Behind each thruster motor is a small wiring chamber. Its cover has to keep the sea out at 1.5 MPa and let the motor's lead in. It must come off alone, so that the plug inside can be reached.

From the housing's end face:

- The chamber is a smooth bore 38 mm wide and 18 mm deep. The wiring needs the inner 10 mm.
- The end face is 50 mm across, with three M3 threads, 7 mm deep, equally spaced on a 22 mm radius.
- The 5 mm lead comes in on the axis through a bought gland: M10 × 1, stem 7 mm long, sealing on a flat face under its 13 mm hexagon.

The cover must slide along the lead while it is fitted. It needs metal contact with the housing through its screws, for earthing. Quantity: 80 a year.

Everything but the screw holes is round about one axis, so the cap is turned from 6061 and anodised, with bare pads left under the screws for the earth.

A flange 50 mm across and 4 mm thick lies on the end face. Depth pressure pushes it on: 1.5 MPa over the 38 mm bore is about 1,700 N, and the screws carry none of it. Three M3 screws only hold the cap at the surface.

The spigot is 37.85 mm across and 7 mm long. That gives a 2 mm groove for one O-ring with 2.5 mm of land each side, and leaves 11 mm of the chamber for wiring. The screws lie outside the O-ring, so they can't leak into the chamber.

An M10 × 1 thread runs through the full 11 mm, more than the gland's 7 mm stem. The flat outer face is the gland's sealing face.

CAD program (build123d, mm):

```python
"""Tail cap. The housing's end face lies at z = -82, and z rises into the chamber."""

import math
from typing import NamedTuple
from build123d import *

LEAD_IN = 0.5
SEAL_PLAY = 0.15  # of a spigot in its seal bore; hard anodising takes 0.08 of it
COARSE = {2.5: 0.45, 3: 0.5, 4: 0.7, 5: 0.8, 6: 1, 8: 1.25}
CLEAR = {2.5: 2.9, 3: 3.4, 4: 4.5, 5: 5.5, 6: 6.6}
GROOVE = {1.5: (1.2, 2), 2.5: (2, 3)}  # O-ring cord: depth from the bore and width, for 20% squeeze
GLAND_D = 10
GLAND_PITCH = 1
HOUSING_D = 50
HOUSING_L = 82
NOSE_SCREWS = (0, 120, 240)
SPIGOT_L = 7
CHAMBER_D = 38
TAIL_FLANGE = 4
TAIL_SCREW_R = 22
Z = Vector(0, 0, 1)


class Drilled(NamedTuple):
    """A drilled hole. kind: plain, tap or ream. A blind one has its full size to depth, and the drill goes on beyond."""

    at: tuple
    along: Vector
    d: float
    depth: float
    kind: str = "plain"
    blind: bool = False
    sink: float = 0
    fine: float = 0

    @property
    def pitch(self):
        return self.fine or COARSE[self.d]

    @property
    def drill_d(self):
        if self.kind == "tap":
            step = 0.25 if self.d > 13 else 0.05
            return round(round((self.d - self.pitch) / step) * step, 2)
        return self.d - (0.25 if self.d > 13 else 0.2) if self.kind == "ream" else self.d

    @property
    def drill_depth(self):
        return self.depth + (2 * self.pitch if self.kind == "tap" else 1 if self.kind == "ream" else 0)


def drill(holes):
    """Cuts the holes from the part being built."""
    cutters = []
    for hole in holes:
        mouth = Plane(hole.at, z_dir=hole.along)
        cutters.append(Solid.make_cylinder(hole.d / 2, hole.depth, mouth))
        if hole.sink:
            cutters.append(Solid.make_cone(hole.sink / 2, hole.d / 2, (hole.sink - hole.d) / 2, mouth))
        if hole.blind:
            cutters.append(Solid.make_cylinder(hole.drill_d / 2, hole.drill_depth, mouth))
            cutters.append(Solid.make_cone(hole.drill_d / 2, 0, 0.3 * hole.drill_d, mouth.offset(hole.drill_depth)))
    add(cutters, mode=Mode.SUBTRACT)


def outline(*corners):
    """A closed sketch through (u, v) corners. A third number rounds that corner, or chamfers it if it is negative."""
    with BuildSketch() as sketch:
        with BuildLine():
            Polyline(*[c[:2] for c in corners], close=True)
        make_face()
        for u, v, size in (c for c in corners if len(c) > 2):
            corner = sketch.vertices().sort_by_distance((u, v, 0))[0]
            fillet(corner, size) if size > 0 else chamfer(corner, -size)
    return sketch.sketch


def section(*rows):
    """Half the section of a turned piece, through (diameter, z) rows, for revolving about z."""
    return Plane.XZ * outline(*[(d / 2, *rest) for d, *rest in rows])


def ring_groove(bore, z, cord, play=SEAL_PLAY):
    """Rows of an O-ring groove in a spigot that enters that bore, with z rising."""
    depth, width = GROOVE[cord]
    return [(bore - play, z - width / 2), (bore - 2 * depth, z - width / 2), (bore - 2 * depth, z + width / 2), (bore - play, z + width / 2)]


def polar(r, angle, z=0):
    return (r * math.cos(math.radians(angle)), r * math.sin(math.radians(angle)), z)


TAIL_Z, TAIL_RING_Z = -HOUSING_L - TAIL_FLANGE, SPIGOT_L / 2 - HOUSING_L
TAIL_CAP_HOLES = [Drilled(polar(TAIL_SCREW_R, a, TAIL_Z), Z, CLEAR[3], TAIL_FLANGE) for a in NOSE_SCREWS] + [
    Drilled((0, 0, TAIL_Z), Z, GLAND_D, TAIL_FLANGE + SPIGOT_L, "tap", fine=GLAND_PITCH)
]

spigot, top = CHAMBER_D - SEAL_PLAY, SPIGOT_L - HOUSING_L
with BuildPart() as part:
    flange = [(0, TAIL_Z), (HOUSING_D, TAIL_Z, -0.3), (HOUSING_D, -HOUSING_L), (spigot, -HOUSING_L)]
    revolve(section(*flange, *ring_groove(CHAMBER_D, TAIL_RING_Z, 1.5), (spigot, top, -LEAD_IN), (0, top)), Axis.Z)
    drill(TAIL_CAP_HOLES)

result = part.part
```
